- Porous pad between the blower's exhaust duct and the slotted side wall of a floor robot. It softens the blower's noise and keeps crumbs from falling back into the duct.
- Datum: the duct's end face, which is upright.
- Duct end: 22 mm wide and 30 mm high outside, with a wall of 1.6 mm and outer corners of 3.6 mm radius.
- The robot's side wall is curved and leaning. Its inside is 6.8 mm from the duct's end at the nearest corner and about 18 mm at the farthest.
- Air: all the exhaust of a 35 W blower, warm and already filtered.
- It must stay in place for the robot's life and may not rattle.
- Wanted: 300,000 a year.

All the air has to cross this pad, so it is open foam and covers the duct's whole end: 22 x 30 mm. The overlap on the 1.6 mm wall is the only place to fix it, and glue there holds it without blocking the opening.

Thickness is the one real choice. More foam quiets more but costs air flow, and the nearest corner of the side wall is 6.8 mm away. At 6 mm the pad just stays clear of it. It is therefore not squeezed, and air can spread behind the slots. The noise and the pressure loss are still to be measured.

The corners are rounded by 3 mm, close to the duct's own. A plain outline of one thickness can be cut from sheet with a steel-rule die, which is the cheapest tool for it.

The model, in CadQuery:

```python
"""Exhaust foam, drawn lying flat: z = 0 is the face on the duct's end, x runs along its width and y along its height."""

import cadquery as cq

EXHAUST_SIZE = (22, 30)

FOAM_T = 6

foam = (
    cq.Workplane("XY")
    .rect(*EXHAUST_SIZE)
    .extrude(FOAM_T)
    .edges("|Z")
    .fillet(3)
)

result = foam
```
